This is the left front bumper of a 1.2 kg toy robot that drives at 0.27 m/s. It slides back on contact and trips a switch. Axes: x left, y rear, z up, from the floor under the wheel axle.

- Travel: 3 mm along y.
- Chassis slots at (64, -187) and (87.5, -88): 2.4 mm wide at z 19, 2.6 at z 30, reaching 7 mm ahead and 10 behind. Their outer walls are notched down to z 18.95, at z 30 from 0.8 mm ahead of these points to 4.1 behind; the notch's front end is the stop at rest.
- Return spring, 4.4 mm inside, 0.5 N: front end at (70.5, -186.1, 34).
- Switch knob: front at (82, -162.7), z 23.6 to 26.6; trips after 1 mm.
- Chassis pillar at (47, -221.5): front face y -223, top z 35.8; supports the tip and takes crashes.
- Shell rim above: z 47.5 at y -100, rising 0.075 per mm.
- Clear the 58 mm ball at (0, -213, 29) and the wheel, whose face is at x 87.5.
- Stay within x 135 and y -255.
- 50,000 a year.

The bumper must touch first, slide freely and press one small knob. I mould it in ABS as a 1.8 mm skin, open below, with a lip under the shell's rim. It parts at its foot.

Two arms, 1.8 to 1.9 mm thick at the lip and 1.4 at the foot, hang from tongues of the lip and stop against the front of the notches. Each carries a runner 13.5 mm long and 2.2 mm wide at z 30, and 2.0 wide at z 19, which keeps the bumper square in its slot with 0.2 mm free on each side. A finger reaches down to z 22 and already presses the knob by 0.2 mm, so the switch trips after 0.8 mm. The tip stands over 2 mm ahead of the ball, so the ball can't reach a wall first. A bevel on the finger's foot leads it past the knob as the bumper is lowered in.

A rectangular peg of 2.6 x 3 mm, 4.0 across its corners, centres the spring. A rib near the tip meets the pillar after 3 mm. Two parallel 3.4 mm holes near the tip need a slide.

The model, in CadQuery:

```python
"""Left bumper."""

import math
import cadquery as cq

WALL = 1.8
DRAFT = 0.75
BALL_R, BALL_Y = 29, -213
OVAL_Y = -100
BELT_Z, BELT_RISE = 47, 0.075  # the plane in which the shell meets the bumpers
DOME = (-234, 8, 108)  # front, rear and half width
ARCH_Y = -48.5
BUMPER_PLAN = [(0, -245), (32, -241), (67, -221), (97, -189), (118, -140), (123, -98), (114, -42), (100, -3), (88, 13)]
BUMPER_FOOT_Z, BUMPER_FOOT_RISE, BUMPER_BEVEL = 13, -0.035, (7, 5)
BUMPER_TIP, BUMPER_TAIL_X = 13, 89.5
BUMPER_HOLES, BUMPER_HOLE_D, BUMPER_HOLE_Z = (33.3, 42), 3.4, 26.4
BUMPER_TRAVEL = 3
GUIDES = [(64, -187), (87.5, -88)]
RUNNER = (2.6, 14)
ARM_T = 2
ARM_Z = 19
ARM_TOP = 50
BUMPER_SPRING_AT = (GUIDES[0][0] + 6.5, GUIDES[0][1] + 0.85, 34)
FINGER, BUMPER_SWITCH_Z = (82, -163.3), 23  # works the switch
FINGER_LEAD = (0.8, 1.5)
LEDGE = (47, -221.5)  # carries the bumper's lip near its tip and stops it in a crash


def tan(degrees):
    return math.tan(math.radians(degrees))


def level(y, z, rise):
    """The height at y of a sloping plane."""
    return z + rise * (y - OVAL_Y)


def box(x0, x1, y0, y1, z0, z1):
    return cq.Workplane("XY", origin=(x0, y0, z0)).box(x1 - x0, y1 - y0, z1 - z0, centered=False)


def peg(x, y, z0, z1, d, draft=DRAFT):
    """A round boss or core pin, d across at z0 and thinner towards z1."""
    long = abs(z1 - z0)
    cone = cq.Solid.makeCone(d / 2, d / 2 - long * tan(draft), long, cq.Vector(x, y, z0), cq.Vector(0, 0, z1 - z0))
    return cq.Workplane(obj=cone)


def rib(x0, x1, y0, y1, z0, z1, draft=DRAFT):
    """A block of this size at z0, drafted towards z1."""
    high, less = abs(z1 - z0), abs(z1 - z0) * tan(draft)
    way = math.copysign(1, z1 - z0)
    wedge = cq.Solid.makeWedge(x1 - x0, high, y1 - y0, less, less, x1 - x0 - less, y1 - y0 - less)
    corner = cq.Vector(x0, y1 if way > 0 else y0, z0)
    return cq.Workplane(obj=wedge.moved(cq.Location(corner, cq.Vector(1, 0, 0), way * 90)))


def oval(inset, z, count=24):
    """A closed spline round the dome's foot; it starts at the front."""
    front, rear, half = DOME
    points = []
    for k in range(count):
        angle = 2 * math.pi * k / count
        y = (front + rear) / 2 - ((rear - front) / 2 - inset) * math.cos(angle)
        points.append(cq.Vector((half - inset) * math.sin(angle), y, z))
    return cq.Wire.assembleEdges([cq.Edge.makeSpline(points, periodic=True, parameters=list(range(count + 1)))])


def bumper_line(inset, z, rise):
    plan = cq.Edge.makeSpline([cq.Vector(x, y, 0) for x, y in BUMPER_PLAN], tangents=[cq.Vector(1, 0, 0), cq.Vector(-0.7, 0.7, 0)])
    points = []
    for k in range(17):
        p, t = plan.positionAt(k / 16), plan.tangentAt(k / 16)
        x, y = p.x - t.y * inset, p.y + t.x * inset
        points.append(cq.Vector(x, y, level(y, z, rise)))
    corner = cq.Vector(0, points[-1].y, points[-1].z)
    return cq.Wire.assembleEdges([
        cq.Edge.makeSpline(points, parameters=list(range(17))),
        cq.Edge.makeLine(points[-1], corner),
        cq.Edge.makeLine(corner, points[0]),
    ])


def fender(depth=0):
    """The left bumper's skin, filled up to the middle plane."""
    wide, high = BUMPER_BEVEL
    lines = [
        bumper_line(depth - 0.3, BUMPER_FOOT_Z - depth, BUMPER_FOOT_RISE),
        bumper_line(depth + 0.4, BELT_Z - high - depth / 2, BELT_RISE),
        bumper_line(wide + depth / 2, BELT_Z - depth, BELT_RISE),
    ]
    return cq.Workplane(obj=cq.Solid.makeLoft(lines, True))


def bumper_holes():
    return (
        cq.Workplane("XZ", origin=(0, -250, 0))
        .pushPoints([(x, BUMPER_HOLE_Z) for x in BUMPER_HOLES])
        .circle(BUMPER_HOLE_D / 2)
        .extrude(-19)
    )


def spring_peg(start, end):
    """A rectangular peg in one end of the left bumper's spring."""
    x, y, z = BUMPER_SPRING_AT
    return box(x - 1.3, x + 1.3, y + start, y + end, z - 1.5, z + 1.5)


def make_finger():
    """The finger, with a lead at its foot."""
    (x, y), half, foot = FINGER, ARM_T / 2, BUMPER_SWITCH_Z - 1
    edge = y + half - (ARM_TOP - foot) * tan(0.55)
    back, up = FINGER_LEAD
    side = edge + up * tan(0.55)
    lead = (
        cq.Workplane("YZ", origin=(x, 0, 0))
        .polyline([(edge - back, foot), (side, foot), (side, foot + up)])
        .close()
        .extrude(5, both=True)
    )
    return rib(x - 2.9, x + 2.9, y - half, y + half, ARM_TOP, foot, 0.55).cut(lead)


def make_left_bumper():
    (wide, long), half = RUNNER, ARM_T / 2

    hollow = (
        fender(WALL)
        .cut(rib(-20, BUMPER_TIP + WALL - 0.6, -300, 50, 0, 70, -DRAFT))
        .cut(rib(-20, BUMPER_TAIL_X + WALL, ARCH_Y + 1 - WALL, 50, 0, 70, -DRAFT))
    )
    dome = cq.Workplane(obj=cq.Solid.makeLoft([oval(2.1, 0), oval(2.1 + 70 * tan(0.6), 70)], True))
    for x, y in (*GUIDES, FINGER):
        dome = dome.cut(box(x - 3, 130, y - long / 2, y + half, 30, 60))

    bumper = (
        fender()
        .cut(hollow)
        # What the left bumper leaves free at the nose and at the wheel
        .cut(rib(-20, BUMPER_TIP, -300, 50, 70, 0))
        .cut(rib(-20, BUMPER_TAIL_X + 0.6, ARCH_Y + 1, 50, 70, 0))
        .cut(peg(0, BALL_Y, 70, 0, 2 * BALL_R + 8))
        .cut(dome)
        .cut(bumper_holes())
    )

    # Under tongues of the lip hang the arms with their runners, and the finger; a rib near the tip meets the ledge
    ribs = [
        rib(x, 130, y - half, y + half, ARM_TOP, ARM_Z, 0.55).union(
            rib(x - wide / 2, x + wide / 2, y - long / 2 + 0.1, y + long / 2, ARM_TOP, ARM_Z, 0.55)
        )
        for x, y in GUIDES
    ]
    ribs += [make_finger(), rib(LEDGE[0] - 1, LEDGE[0] + 1, -245, LEDGE[1] - 1.53 - BUMPER_TRAVEL, 38, 26)]
    within = fender(WALL / 2)
    for one in ribs:
        bumper = bumper.union(one.intersect(within))
    return bumper.union(spring_peg(-0.5, 3))


result = make_left_bumper()
```
